A servo rotor that runs at 8000 rpm and up to 100 °C needs a place at each end where metal can be drilled away, enough to correct 1 g mm per end. The part is held on a steel shaft seat of 14.02 mm, against the end of a magnet core whose magnets lie between 12.6 and 15.4 mm from the axis; at the front a shaft collar of 19.5 mm stands 3 mm from the core. Nothing may reach beyond the rotor's 31.3 mm diameter, and the yearly need is 20,000.

Because it touches the magnets' ends, this ring must not be magnetic: steel would lead flux from one pole straight to the next. Aluminium 6061-T6 avoids that, drills cleanly and adds little inertia.

The space to the collar sets the thickness at 3 mm. At 29 mm across, the ring covers most of the magnets' ends and stays 1.15 mm inside the rotor's surface. A 4 mm hole at 12 mm radius just clears the collar. Drilled 1.5 mm deep at full diameter, it ends with its 118° point at 2.7 mm, 0.3 mm short of the core, and removes 0.064 g, or 0.8 g mm. Two side by side therefore cover the 1 g mm.

The bore is 13.98 mm, a press fit of 0.04. Aluminium grows more than the shaft, by about 0.014 mm at 100 °C, so the ring stays tight. Chamfers of 0.3 mm on one face lead it onto the seat. Everything is turned from bar in one chucking, which keeps bore and rim concentric.

The model, in CadQuery:

```python
"""Balance ring."""

import cadquery as cq

YOKE_FIT = 0.02
BALANCE_FIT = 0.04
YOKE_BORE = 14
BALANCE_D, BALANCE_T = 29, 3
YOKE_SEAT_D = YOKE_BORE + YOKE_FIT
BALANCE_BORE = YOKE_SEAT_D - BALANCE_FIT

result = (
    cq.Workplane("XY")
    .circle(BALANCE_D / 2)
    .circle(BALANCE_BORE / 2)
    .extrude(BALANCE_T)
    .faces(">Z")
    .edges()
    .chamfer(0.3)
)
```
